- The threaded end of an insulating drive rod in a 12 kV breaker pole. The rod, 32 mm in diameter, is cast in epoxy round this part.
- Datum: the rod's end face, with which the part is flush.
- An M12 spindle screws in 18 mm. To set the pole's length it may go up to 2 mm deeper; there its spring seat meets the lock nut.
- A thin M12 lock nut, 18 mm across flats, is tightened against the end face.
- Load: 2,330 N of push while the breaker is closed, a sharp pull at each opening, and the nut's tightening torque. 10,000 operations.
- No resin may get into the thread.
- Three a breaker, 3,600 a year.

Epoxy is strong when pressed and poor when cut by sharp edges, so the outside is shaped for the resin and the inside for the spindle.

The body is 20 mm in diameter and 34 mm long, with 6 mm of resin round it. Push spreads over its section: 2,330/314 = 7.4 N/mm². A waist 1 mm deep near the buried end holds it against the pull at opening. Knurling on the shank holds it against the nut's torque, and the buried end is rounded by 3 mm so that it doesn't start a crack. The program draws the shank smooth, so the drawing must call for the knurl: straight, 1 mm pitch, from 3 to 18 mm behind the end face.

The M12 thread is 22 mm deep: 18 for the spindle, 2 for setting and 2 to spare. The hole is blind, which keeps resin out at the buried end. Its mouth is open, so while the rod is cast a screw through the mould's wall must hold the end face tight against the mould, or resin runs into the thread. The 20 mm face lets the nut's flats bear on metal.

C45 steel, turned from bar and zinc plated, stands repeated setting of the thread.

The part in build123d (millimetres):

```python
"""Rod insert."""

import math
from build123d import *

PITCHES = {3: 0.5, 4: 0.7, 5: 0.8, 6: 1, 8: 1.25, 10: 1.5, 12: 1.75}
ROD_INSERT = (20, 34)
WAIST = (14, 8)
ROD_THREAD = 12
SPINDLE_THREAD_L = 18


def corners_of(sketch, points):
    return [vertex for vertex in sketch.vertices() if any(math.dist((vertex.X, vertex.Y), point) < 0.001 for point in points)]


def outline(*corners, plane=Plane.XY):
    """A face through the corners; a third number rounds that corner."""
    with BuildSketch(plane) as sketch:
        Polygon(*[corner[:2] for corner in corners], align=None)
        for radius in sorted({corner[2] for corner in corners if len(corner) > 2}):
            fillet(corners_of(sketch, [corner[:2] for corner in corners if corner[2:] == (radius,)]), radius)
    return sketch.sketch


def profile(*corners):
    """Half a section, as (radius, z), to revolve about z."""
    return outline(*corners, plane=Plane.XZ)


def tapped(d, depth):
    """The room of a blind tapped hole down from z = 0: thread, three pitches of core hole, drill point."""
    core, floor = (d - PITCHES[d]) / 2, -depth - 3 * PITCHES[d]
    with BuildPart() as room:
        revolve(profile((0, 0), (d / 2, 0), (d / 2, -depth), (core, -depth), (core, floor), (0, floor - 0.6 * core)), Axis.Z)
    return room.part


def waisted(d, length):
    """What is cast into resin, up from z = 0: a waist against pulling, a round end. The shank's knurl, against turning, isn't drawn."""
    r, (near, far) = d / 2, (length - edge for edge in WAIST)
    with BuildPart() as anchor:
        revolve(profile((0, 0), (r, 0), (r, near), (r - 1, near + 1), (r - 1, far - 1), (r, far), (r, length, 3), (0, length)), Axis.Z)
    return anchor.part


size = ROD_INSERT
thread = ROD_THREAD
depth = SPINDLE_THREAD_L + 4

with BuildPart() as nut:
    add(waisted(*size))
    with Locations(Rot(180, 0, 0)):
        add(tapped(thread, depth), mode=Mode.SUBTRACT)

result = nut.part
```
